Two 3 mm steel ropes pull on a drum around an exoskeleton's hip gear, at 53 mm radius and 14.5 mm from the drum's outer face, the datum; one pulls with up to 406 N, and a clamp at the top holds both with M3 screws at 10 and 19 mm. A bearing of 101.6 mm outside diameter reaches 3.9 mm in from the datum, a locking disc is fixed on it by eight M3 screws at 56.5 mm radius (18.75°, then every 45°), and the gear inside turns at 93 mm diameter. At the bottom a thigh lug, 18° wide with radial flanks, reaches from the thigh's plate at 34 mm back to 27 mm and must stop the drum at ±40° with up to 73 Nm; two drums a year.

The drum is a sleeve round the gear, turned from 7075 tube. Its 96 mm bore clears the gear by 1.5 mm, and it is 31 mm long, 3 mm short of the thigh's plate.

A round groove centred at 53 mm radius carries the ropes and leaves 3.5 mm of wall under it. A second groove lies 9 mm further in. Two M3 threads at the top take the clamp.

The outer end has a 120 mm flange, 6 mm thick, with the eight threads, and a 101.6 mm seat whose shoulder locates the bearing.

The notch for the lug spans 18° + 2 × 40° = 98° and is 4.5 mm deep, so the lug runs 0.5 mm clear of its floor. On the stop, 73 Nm / 0.051 m = 1.4 kN presses on 4 × 5.5 mm, or 65 MPa.

The model, in build123d:

```python
"""Rope drum. Y is up and Z runs inward along the hip's axis; the outer face, the datum, lies at Z = 61."""

import math
from build123d import *

DRUM_SWING = 40
STOP_Z = 64.9
DRUM_Z = 61
DRUM_FLANGE_END = 67
DRUM_END = 92
DRUM_R, DRUM_BORE_R, ROPE_R, ROPE_D, ROPE_Z, GROOVE_PITCH = 53.5, 48, 53, 3, 75.5, 9
DRUM = [(50.8, STOP_Z), (50.8, DRUM_Z, 0.5), (60, DRUM_Z, 0.3), (60, DRUM_FLANGE_END, 0.5), (DRUM_R, DRUM_FLANGE_END), (DRUM_R, DRUM_END, 0.5),
        (DRUM_BORE_R, DRUM_END, 0.5), (DRUM_BORE_R, STOP_Z)]
DRUM_LUG = 18
DRUM_NOTCH_Z = 87.5
DRUM_SCREWS = (56.5, 8, 18.75)


def polar(radius, angle):
    return radius * math.cos(math.radians(angle)), radius * math.sin(math.radians(angle))


def pattern(radius, count, first):
    return [polar(radius, first + 360 * k / count) for k in range(count)]


def inboard(z):
    return Plane.XY.offset(z)


def radial(radius, angle, z):
    return Plane((*polar(radius, angle), z), x_dir=(0, 0, 1), z_dir=(*polar(1, angle), 0))


def chamfered(outline):
    points = []
    for k, (r, z, *size) in enumerate(outline):
        here = Vector(r, z)
        neighbours = [Vector(outline[i % len(outline)][:2]) for i in (k - 1, k + 1)]
        points += [here + (n - here).normalized() * size[0] for n in neighbours] if size else [here]
    return [(p.X, p.Y) for p in points]


def half_section(outline):
    return Face(Wire.make_polygon([(r, 0, z) for r, z in chamfered(outline)]))


def rounded_line(corners, left=0.0):
    """Edges along corners (x, y, radius), shifted to the left of the way they run."""
    points = [Vector(c[:2]) for c in corners]
    ways = [(b - a).normalized() for a, b in zip(points, points[1:])]
    aside = [Vector(-w.Y, w.X) for w in ways]
    edges, last = [], points[0] + aside[0] * left
    for k in range(1, len(points) - 1):
        turn = math.atan2(ways[k - 1].cross(ways[k]).Z, ways[k - 1].dot(ways[k]))
        radius = math.copysign(corners[k][2], turn) if len(corners[k]) > 2 else 0
        centre = points[k] - ways[k - 1] * radius * math.tan(turn / 2) + aside[k - 1] * radius
        arc = [centre + n * (left - radius) for n in (aside[k - 1], (aside[k - 1] + aside[k]).normalized(), aside[k])]
        edges += [Edge.make_line(last, arc[0])] + ([Edge.make_three_point_arc(*arc)] if radius else [])
        last = arc[2]
    return edges + [Edge.make_line(last, points[-1] + aside[-1] * left)]


def upward(edges):
    face = Face(Wire(edges))
    return face if face.normal_at().Z > 0 else -face


def rounded_face(corners, left=0.0):
    edges = rounded_line(corners, left)
    return upward(edges + [Edge.make_line(edges[-1] @ 1, edges[0] @ 0)])


def layer(sketch, z0, z1, mode=Mode.ADD):
    extrude(Pos(0, 0, z0) * sketch, amount=z1 - z0, dir=(0, 0, 1), mode=mode)


def ring(r0, r1, z0, z1, mode=Mode.ADD, start=0, arc=360):
    revolve(Rot(0, 0, start) * half_section([(r0, z0), (r1, z0), (r1, z1), (r0, z1)]), Axis.Z, arc, mode=mode)


def bore(face, spots, outline):
    tool = Solid.revolve(half_section(outline), 360, Axis.Z)
    add([face.location * Pos(x, y) * tool for x, y in spots], mode=Mode.SUBTRACT)


def holes(face, spots, d, depth):
    bore(face, spots, [(0, 0), (d / 2, 0), (d / 2, -depth), (0, -depth)])


def drum_notch():
    x, y = polar(2 * DRUM_R, DRUM_SWING + DRUM_LUG / 2 - 90)
    return rounded_face([(0, 0), (x, y), (-x, y)])


with BuildPart() as part:
    revolve(half_section(DRUM), Axis.Z)
    with Locations((0, 0, ROPE_Z), (0, 0, ROPE_Z + GROOVE_PITCH)):
        Torus(ROPE_R, ROPE_D / 2, mode=Mode.SUBTRACT)
    for z in (ROPE_Z, ROPE_Z + GROOVE_PITCH):
        ring(ROPE_R, DRUM_R + 1, z - ROPE_D / 2, z + ROPE_D / 2, Mode.SUBTRACT)
    layer(drum_notch(), DRUM_NOTCH_Z, DRUM_END, Mode.SUBTRACT)
    holes(inboard(DRUM_FLANGE_END), pattern(*DRUM_SCREWS), 3, DRUM_FLANGE_END - DRUM_Z)
    holes(radial(DRUM_R, 90, ROPE_Z), [(-GROOVE_PITCH / 2, 0), (GROOVE_PITCH / 2, 0)], 3, 7)

result = part.part
```
